In each rotor housing of a toy quadcopter, one part must hold the motor and the rotor's two bearings in line. Datum: rotor axis, 0° outward, z from the floor.

Three posts with tops at z = 56 stand at radius 14.1 mm, at 0° and ±120°, with pilots for 1.4 x 4 mm screws. A 1.7 mm pin stands 1.8 mm high at 141°, same radius. The housing's wall is at radius 15.9 mm there, and open toward the craft.

The motor, 8.5 x 20 mm, goes in from above, 13 mm inboard, face down at z = 53.5, with a 4.56 mm pinion already on. The bearings have 5.2 mm flanges seated at z = 52.5 and z = 76, bodies 4.1 mm over crush ribs and 2.5 mm long, and a 0.9 mm lug. The rotor's 2 mm shaft turns in them.

Lift is 0.55 N, gear load 0.7 N, and crashes knock the shaft sideways. Motors run warm. 400,000 a year.

The gear centres must not depend on a thin housing, so motor and bearings share one moulding. PA6 is tough in a crash and stands a warm motor.

A slim tower, about 6 mm across, carries a 4 mm seat at each end for the bearings, with a slot for each lug. The bore between them is relieved to 3.2 mm or more, so only the bearings touch the shaft. Three gussets, 9.2 mm high at the tower, run from there to the screwed ears and resist the sideways knock.

The motor stands in a socket up to z = 63.6. Three thin ribs leave 8.3 mm for the 8.5 mm can, because damp, warm nylon grows and relaxes and must still grip. A 5.2 mm hole in the socket's floor lets the pinion through.

Straps and a web tie the socket to the tower and to the inner ears. One extra hole takes the pin, which keeps the part from turning while its screws go in. The socket reaches 18.4 mm from the rotor axis, past the housing's wall, so the part fits only one way round: with the socket in the open side.

CAD program (CadQuery, mm):

```python
"""Carrier. It stands on three screwed ears, which centre it in the pod; a peg clocks it. Two straps tie the motor's socket to the inner ears."""

import math
import cadquery as cq

DRAFT = 0.75
SMALL_CLEARANCE = 1.6
MODULE = 0.4
PINION_TEETH = 9
GEAR_TEETH = 56
CENTRES = MODULE * (PINION_TEETH + GEAR_TEETH) / 2
MOTOR_D = 8.5
MOTOR_Z = 53.5
BUSH_D = 4
BUSH_L = 2.5
BUSH_LUG = 0.9
PLAY = 0.2
MOTOR_CRUSH = 0.2  # on the socket's ribs as moulded: they still grip the motor once the nylon is damp and warm
CARRIER_Z, CARRIER_PLATE, CARRIER_T, CARRIER_TOP, SOCKET_TOP = MOTOR_Z - 1, 56, 1.2, 76, 63.6
CARRIER_EAR, CARRIER_TURNS, CARRIER_GUSSET = 14.1, (-120, 0, 120), 10
CARRIER_PEG, CARRIER_PEG_TURN = 1.8, 141


def tan(degrees):
    return math.tan(math.radians(degrees))


def polar(r, degrees, z=0):
    return cq.Vector(r * math.cos(math.radians(degrees)), r * math.sin(math.radians(degrees)), z)


def boss(d, root, tip, draft=DRAFT):
    """A drafted round from its root to its tip, d across at the tip; subtracted, a cored hole."""
    high = abs(tip - root)
    cone = cq.Solid.makeCone(d / 2 + high * tan(draft), d / 2, high, cq.Vector(0, 0, root), cq.Vector(0, 0, tip - root))
    return cq.Workplane(obj=cone)


def rib(length, width, root, tip, draft=DRAFT):
    """A drafted block from its root to its tip, with the given sizes at the tip."""
    grow = abs(tip - root) * tan(draft)
    return (
        cq.Workplane("XY", origin=(0, 0, root))
        .rect(length + 2 * grow, width + 2 * grow)
        .workplane(offset=tip - root)
        .rect(length, width)
        .loft(ruled=True)
    )


tower, socket, bore = 6, MOTOR_D + 2.3, MOTOR_D + 0.8
plate_top, tight = CARRIER_PLATE + CARRIER_T, (MOTOR_D - MOTOR_CRUSH) / 2
motor = cq.Vector(-CENTRES, 0, 0)

gusset = (
    cq.Workplane("XZ")
    .polyline([(2, plate_top - 0.5), (CARRIER_EAR - 2, plate_top - 0.5), (CARRIER_EAR - 2, plate_top + 1.5), (2, plate_top + CARRIER_GUSSET)])
    .close()
    .extrude(1, both=True)
    .intersect(rib(30, 0.65, CARRIER_PLATE, plate_top + CARRIER_GUSSET, draft=0.6))
)

# a crush rib that grips the motor, with a lead-in
grip = (
    cq.Workplane("XZ")
    .polyline([(tight, MOTOR_Z - 0.2), (tight + 0.7, MOTOR_Z - 0.2), (tight + 0.7, SOCKET_TOP - 0.2), (tight, SOCKET_TOP - 1.2)])
    .close()
    .extrude(1, both=True)
    .intersect(rib(12, 0.6, MOTOR_Z - 1, SOCKET_TOP, draft=1))
)

carrier = (
    boss(tower - 0.35, CARRIER_PLATE, CARRIER_TOP, draft=0.6)
    .union(boss(tower - 0.1, CARRIER_PLATE, CARRIER_Z))
    .union(boss(socket - 0.1, CARRIER_PLATE, SOCKET_TOP, draft=0.6).translate(motor))
    .union(boss(socket - 0.03, CARRIER_PLATE, CARRIER_Z).translate(motor))
)

ears = [polar(CARRIER_EAR, turn) for turn in CARRIER_TURNS]
bends = [polar(CARRIER_EAR, side * CARRIER_PEG_TURN) for side in (-1, 1)]
for start, end in [(cq.Vector(0, 0, 0), at) for at in (*ears, motor)] + [(ears[0], bends[0]), (ears[-1], bends[1])] + [(at, motor) for at in bends]:
    middle, span = (start + end) * 0.5, end - start
    carrier = carrier.union(
        cq.Workplane("XY", origin=(middle.x, middle.y, CARRIER_PLATE))
        .slot2D(span.Length + 2.4, 2.4, math.degrees(math.atan2(span.y, span.x)))
        .extrude(CARRIER_T)
    )
for places, hole in ((ears, SMALL_CLEARANCE), (bends[1:], CARRIER_PEG + 0.1)):
    for at in places:
        origin = (at.x, at.y, CARRIER_PLATE)
        carrier = carrier.union(cq.Workplane("XY", origin=origin).circle(1.7).extrude(CARRIER_T))
        carrier = carrier.cut(cq.Workplane("XY", origin=origin).circle(hole / 2).extrude(CARRIER_T))

# web between tower and socket
carrier = carrier.union(rib(8, 0.8, CARRIER_PLATE, SOCKET_TOP - 0.5).translate((-CENTRES / 2 + 1, 0, 0)))
for turn in CARRIER_TURNS:
    carrier = carrier.union(gusset.rotate((0, 0, 0), (0, 0, 1), turn))

for end, way in ((CARRIER_Z, 1), (CARRIER_TOP, -1)):  # seats of the bushes
    carrier = (
        carrier.cut(cq.Workplane("XY", origin=(0, 0, end)).circle(BUSH_D / 2).extrude(way * (BUSH_L + 0.2)))
        .cut(cq.Workplane("XY", origin=(BUSH_D / 2 + 0.5, 0, end)).rect(2, BUSH_LUG + PLAY).extrude(way * (BUSH_LUG + PLAY)))
        .cut(boss(BUSH_D - 0.15, end, end + way * 0.25, draft=45))
        .cut(boss(3.2, end, CARRIER_PLATE, draft=0.6))
    )

carrier = carrier.cut(boss(bore - 0.1, SOCKET_TOP, MOTOR_Z, draft=0.6).translate(motor))
carrier = carrier.cut(cq.Workplane("XY", origin=(-CENTRES, 0, CARRIER_Z)).circle(5.2 / 2).extrude(MOTOR_Z - CARRIER_Z))
for turn in (60, 180, 300):
    carrier = carrier.union(grip.rotate((0, 0, 0), (0, 0, 1), turn).translate(motor))

result = carrier
```
